Rain and spray must stay out of a model boat's battery hatches. Each hatch closes on a flat seat that slopes 22 degrees.

On the seat, u runs down the slope from the recess's inboard wall, and v fore and aft from the hatch's middle.

- Battery opening: u 3.5 to 64.7, v ±71 mm.
- The recess ends at v ±80 mm. The seat's outboard edge lies at about u 75 mm, and curves in to about 68 mm at the fore end.
- At each end a latch pocket, u 15.6 to 39.4 mm, cuts in as far as v ±75 mm.
- The hatch's narrow rim, about 2.4 mm wide and up to 3.6 mm along the outboard edge, stops 1.85 mm from the seat, measured square to it.
- Two finger latches hold the hatch, so the seal should push back with no more than about 30 N.
- Port and starboard seats are mirror images. 4,000 seals a year.

A low closing force matters most, so I use the softest closed-cell foam, 3 mm thick. The hatch squeezes it by 38 %, to 1.85 mm. I expect about 25 N, to be measured.

It is die cut. Being flat, the same piece serves both sides: turned over, it fits the mirrored seat. So it is cut from plain foam and glued to the seat: an adhesive backing would face the wrong way on one side.

The hole stands about 0.3 mm back from the battery opening at the ends and outboard, so a battery doesn't catch the foam there. Along the inboard wall the seat is only 3.5 mm wide, so the band narrows to 3 mm and ends almost flush with the opening. The foam stands square to the slope, so its top edge there leans about 1 mm over the opening. Seen from above, that leaves over 55 mm for a battery 51 mm thick with its lifting tape, but one let down askew can catch the foam, and one lifted out askew comes up under the leaning edge and can peel it off the seat: keep the battery to the outboard side both ways. At the ends and outboard the band is nearly 8 mm wide.

At each latch pocket the outer edge steps in by 4.6 mm, to 0.4 mm clear of the pocket. A band of 3.2 mm still runs behind it, so the seal is unbroken. The outboard edge follows the seat's curve, which narrows the band to about 3.7 mm at the fore corner.

The part in CadQuery (millimetres):

```python
"""Hatch gasket, flat, as it lies on the starboard seat at z = 0: x is u, and y is v + 326, with the fore end at +y.

The constants are the boat's own: X is measured level from its middle, and Y forward.
"""

import math
import cadquery as cq

SHOULDER_Y = 345
HATCH_X = 122.5
HATCH_Y = (246, 406)
SEAT_ANGLE = 22
OPENING_X, OPENING_Y, FOAM_T = (126, 182.5), (255, 397), 3
NOTCH_X = 148
NOTCH_W = 22
POCKET_RUN = (2.4, 5)


def hatch_gasket_outline():
    """Outer and inner corners (u along the slope, y, radius)."""
    u = lambda x: (x - HATCH_X) / math.cos(math.radians(SEAT_ANGLE))
    x0, x1, y0, y1 = OPENING_X[0] - 0.3, OPENING_X[1] + 0.3, HATCH_Y[0] + 0.8, HATCH_Y[1] - 0.8
    bay = lambda y, e: [(u(NOTCH_X + s * (NOTCH_W / 2 + 0.5)), y - e * run, 0) for s, run in ((-1, 0.8), (-1, POCKET_RUN[1] + 0.4), (1, POCKET_RUN[1] + 0.4), (1, 0.8))][::-e]
    outer = [(0.5, y0, 6.5), *bay(HATCH_Y[0], -1), (u(190), y0, 1), (u(190), SHOULDER_Y + 12, 50), (u(187.8), SHOULDER_Y + 38, 50), (u(185.2), y1, 1), *bay(HATCH_Y[1], 1), (0.5, y1, 6.5)]
    return outer, [(u(x), y, 1.3) for x, y in ((x0, OPENING_Y[0] - 0.4), (x1, OPENING_Y[0] - 0.4), (x1, OPENING_Y[1] + 0.4), (x0, OPENING_Y[1] + 0.4))]


def rounded(corners):
    """A flat closed wire through (x, y, radius) corners."""
    wire = cq.Wire.makePolygon([cq.Vector(x, y, 0) for x, y, _ in corners], close=True)
    for x, y, radius in corners:
        if radius:
            corner = min(wire.Vertices(), key=lambda v: (v.Center() - cq.Vector(x, y, 0)).Length)
            wire = wire.fillet2D(radius, [corner])
    return wire


outer, inner = hatch_gasket_outline()

result = cq.Workplane("XY").newObject([rounded(outer), rounded(inner)]).toPending().extrude(FOAM_T)
```
